A chemical hand valve's upper housing holds its drive down against 1,820 N at proof pressure. Heights are from the valve body's top face, which is 60 mm round with four 13 mm bosses on a 45 mm square: a clamp ring 49 mm across, with a skirt 52.3 mm across up to 6 mm, reaches 21 mm, with four slots 3.3 mm wide and 4.3 mm deep in its top to hold it against 3 N m, and its guides rise to 24.6 mm within a 40.7 mm circle; a sleeve's 34 mm flange with a thrust washer on it ends at 30 mm, below a 21 mm journal; a leak port 9 mm wide comes out at one side up to 12 mm; and the knob starts at 34.7 mm. M4 bolts with 9 mm washers and spring stacks, 11.2 mm high in all, pull down with 500 N each and must be shut off from acid fumes; 5,000 a year.

PVDF withstands the fumes, and at this volume the shape is injection moulded, cored from the hidden underside.

The 3 mm shell steps in to a 47 mm collar. Its 4 mm roof takes the thrust washer, and a 21.3 mm hole lets the journal turn. The ceiling at 21 mm lands on the clamp ring as the lower edge meets the body, so sizes set the clamping and not the bolts' torque. Four keys, 3 mm wide and 4 mm deep, drop into the ring's slots and hold it against 3 N m.

The bolt pockets go down to a seat 7.5 mm above the body. Washer, springs and head end at 18.7 mm, below a 10 mm bore, 2.5 mm deep, for a soft plug that keeps fumes out. The washers press on the plastic with about 500 N / 47 mm² = 11 MPa.

A notch 9.3 mm wide in the lower edge lets the leak port through.

CAD program (FreeCAD, mm):

```python
"""Bonnet."""

import FreeCAD as App
import Part
from FreeCAD import Vector
from math import hypot, radians, sqrt, tan

DRAFT = 0.7
WALL = 3
EDGE = 0.8
PLAY = 0.3
BODY_D, BOSS_D, BOLT_PITCH = 60, 13, 45
BONNET_H = 24
COLLAR_D, COLLAR_H, COLLAR_ROUND, ROOF = 47, 10, 3.5, 4
BOLT_HOLE = 4.5
WASHER_D = 9
HEAD_SEAT = 7.5
PLUG_D = 10
PLUG_H = 2.5
RIM_T = 2
SLEEVE_D = 21
THRUST_T = 1
KEY_W = 3
KEY_H = 4
DECK_H = 4
LEAK_BOSS = 9
VENT_H = 5.5
LEAK_X = PLAY - BODY_D / 2
BOLTS = [(x * BOLT_PITCH / 2, y * BOLT_PITCH / 2) for x in (-1, 1) for y in (-1, 1)]
SLOPE = tan(radians(DRAFT))
UP = Vector(0, 0, 1)


def drafted(d, root, tip, rounded=0, at=(0, 0)):
    """A pin that thins from root to tip by the draft, with its tip's edge rounded."""
    height = abs(tip - root)
    pin = Part.makeCone(d / 2, d / 2 - SLOPE * height, height, Vector(*at, root), Vector(0, 0, tip - root))
    if rounded:
        pin = pin.makeFillet(rounded, [e for e in pin.Edges if abs(e.CenterOfMass.z - tip) < 1e-5])
    return pin


def tapered(x_min, x_max, width, root, tip):
    """A block from the height root to tip, with draft on its sides."""
    sections = []
    for z in (root, tip):
        lean = SLOPE * abs(z - root)
        x1, x2, y = x_min + lean, x_max - lean, width / 2 - lean
        corners = [Vector(x1, -y, z), Vector(x2, -y, z), Vector(x2, y, z), Vector(x1, y, z)]
        sections.append(Part.makePolygon(corners + corners[:1]))
    return Part.makeLoft(sections, True, True)


def at_bolts(d, root, tip):
    return [drafted(d, root, tip, at=bolt) for bolt in BOLTS]


def outline(z):
    """The round housing with its four bolt bosses, as a wire at the height z."""
    lean = SLOPE * z
    body, boss, edge = BODY_D / 2 - lean, BOSS_D / 2 - lean, EDGE + lean
    bolt = Vector(hypot(BOLT_PITCH / 2, BOLT_PITCH / 2), 0, 0)

    # centre of the fillet between the body and a boss that lies on the x axis
    x = (bolt.x**2 + (body + edge)**2 - (boss + edge)**2) / (2 * bolt.x)
    centre = Vector(x, sqrt((body + edge)**2 - x**2), 0)
    to_body = (centre * -1).normalize()
    to_boss = (bolt - centre).normalize()
    fillet = [centre + way * edge for way in (to_boss, (to_body + to_boss).normalize(), to_body)]

    # ends and middles of the arcs in one quarter, counterclockwise
    quarter = [Vector(p.x, -p.y, 0) for p in reversed(fillet)]
    quarter += [Vector(bolt.x + boss, 0, 0)] + fillet
    quarter += [Vector(body / sqrt(2), body / sqrt(2), 0)]
    points = [App.Rotation(UP, angle).multVec(p) + Vector(0, 0, z) for angle in (45, 135, 225, 315) for p in quarter]
    points.append(points[0])
    return Part.Wire([Part.Arc(*points[i:i + 3]).toShape() for i in range(0, len(points) - 1, 2)])


def leak_window():
    """The notch in the bonnet's edge through which the clamp ring's leak port comes out"""
    return tapered(LEAK_X - 1.5 * WALL, LEAK_X + 1.5 * WALL, LEAK_BOSS + PLAY,
                   0, RIM_T + VENT_H + LEAK_BOSS / 2 + PLAY)


top, ceiling, collar_in = BONNET_H + COLLAR_H, BONNET_H - WALL, COLLAR_D - 2 * WALL
bonnet = Part.makeLoft([outline(0), outline(BONNET_H)], True, True)
bonnet = bonnet.fuse(drafted(COLLAR_D, BONNET_H, top, COLLAR_ROUND)).removeSplitter()
bonnet = bonnet.makeFillet(EDGE, [e for e in bonnet.Edges if all(abs(v.Z - BONNET_H) < 1e-5 for v in e.Vertexes)])
bonnet = bonnet.cut(drafted(BODY_D - 2 * WALL, 0, ceiling, EDGE))
bonnet = bonnet.cut(drafted(collar_in, ceiling, top - ROOF, 1.5))
bonnet = bonnet.cut(drafted(SLEEVE_D + PLAY, top - ROOF - THRUST_T, top))

# keys for the clamp ring
key_x = collar_in / 2 + PLAY
key = tapered(key_x, key_x + BODY_D / 2 - COLLAR_D / 2, KEY_W, ceiling, ceiling - KEY_H)
bonnet = bonnet.fuse([key.rotated(Vector(), UP, angle) for angle in (0, 90, 180, 270)]).removeSplitter()

bonnet = bonnet.fuse(at_bolts(BOSS_D - 2 * PLAY, ceiling, RIM_T + DECK_H + PLAY))  # the bosses' inner sides
bonnet = bonnet.removeSplitter()
bonnet = bonnet.cut(leak_window())
bonnet = bonnet.cut([Part.makeCylinder(PLUG_D / 2, PLUG_H, Vector(x, y, BONNET_H - PLUG_H)) for x, y in BOLTS])
bonnet = bonnet.cut(at_bolts(WASHER_D + 1.5 * PLAY, BONNET_H - PLUG_H, HEAD_SEAT))
bonnet = bonnet.cut(at_bolts(BOLT_HOLE + PLAY, 0, HEAD_SEAT))

result = bonnet.removeSplitter()
Part.show(result)
```
